A battery pod is pulled out of an underwater vehicle by a folding wire handle on its round front cap. This piece holds the handle on the cap and lets it swing.

Datum: centre of the cap's flat aluminium face, y up.

- Handle: 6.35 mm round stainless rod, legs 60 mm apart, bends of 10 mm radius. Its two ends turn inward on one line, 12 mm above the centre, and stop 10 mm apart.
- It hangs flat against the cap, and must stop when it stands straight out.
- The cap is 112 mm in diameter and can take blind M4 threads anywhere on its face.
- Latches cover the face beyond x ±43.7, between y -18 and 18.
- Pull: 190 N, when somebody swings the pod by its handle.
- Sea water; gloved hands. The pod carries a zinc anode on its rear cap.
- One per pod, 30 yearly.

The handle's ends only need a roof over them, so the keeper is a 10 mm plate with a groove across its back. I mill it from 6061-T6, the same family as the cap, so the two don't form a corrosion pair. The stainless handle and screws do form one with it, and there it relies on the pod's zinc anode. That works only if metal connects the two, and the caps and tube between them are anodised. The contact from keeper to anode must still be measured with an ohmmeter on the assembled pod; where it's missing, the anodising has to come off under a screw head at each joint.

The groove is 6.7 mm wide and deep for the 6.35 mm rod. Where the rod is straight, that is loose enough to turn with some salt in it. It leaves 3.3 mm of metal above. With 190 N between screw rows 23.5 mm apart: 190 x 23.5/4 / (38 x 3.3²/6) = 16 MPa, which is low.

The outline makes the stop. Below the groove the plate is a neck 38 mm wide, and the legs swing past it. Above, it widens to 72 mm, and its shoulder is level with the groove's upper side. When the handle stands straight out, its legs rest under that shoulder and can't go further.

The handle's bends set the neck's width. They are 10 mm on the rod's centre line and begin at x ±20, so the neck's edges stand at x ±19, where the rod is still straight. At the edges of a 44 mm neck the play would shrink from 0.35 to 0.05 mm when the handle hangs or stands straight out, and salt could jam it.

Four M4 holes, two above the groove and two below, hold it down on both sides of the pull. Corners have 2.5 mm radii.

The part in CadQuery (millimetres):

```python
"""Handle keeper."""

import cadquery as cq

CLEAR = {2: 2.4, 2.2: 2.6, 2.9: 3.4, 3: 3.4, 4: 4.5, 4.2: 4.5, 5: 5.5, 8: 9}  # clearance holes
BAIL_AXIS = 12
BAIL_GROOVE = 6.7
KEEPER_W, KEEPER_NECK, KEEPER_TOP, KEEPER_BOTTOM, KEEPER_T = 72, 38, 28, -10, 10  # the neck ends short of the bail's bends, which begin at x = 20
KEEPER_HOLES = [(28, 21.5), (-28, 21.5), (12, -2), (-12, -2)]

KEEPER_SHOULDER = BAIL_AXIS + BAIL_GROOVE / 2
KEEPER_RELIEF = 2.5


def keeper_blank():
    """The wide part stops the bail when it stands straight out."""
    right = [(KEEPER_NECK / 2, KEEPER_BOTTOM), (KEEPER_NECK / 2, KEEPER_SHOULDER), (KEEPER_W / 2, KEEPER_SHOULDER), (KEEPER_W / 2, KEEPER_TOP)]
    return (
        cq.Workplane("XY")
        .polyline(right + [(-x, y) for x, y in reversed(right)])
        .close()
        .extrude(KEEPER_T)
        .edges("|Z")
        .fillet(KEEPER_RELIEF)
    )


groove = (
    cq.Workplane("XY")
    .center(0, BAIL_AXIS)
    .box(KEEPER_W, BAIL_GROOVE, BAIL_GROOVE, centered=(True, True, False))
)

keeper = (
    keeper_blank()
    .cut(groove)
    .faces(">Z")
    .workplane(origin=(0, 0, 0))
    .pushPoints(KEEPER_HOLES)
    .hole(CLEAR[4])
)

result = keeper
```
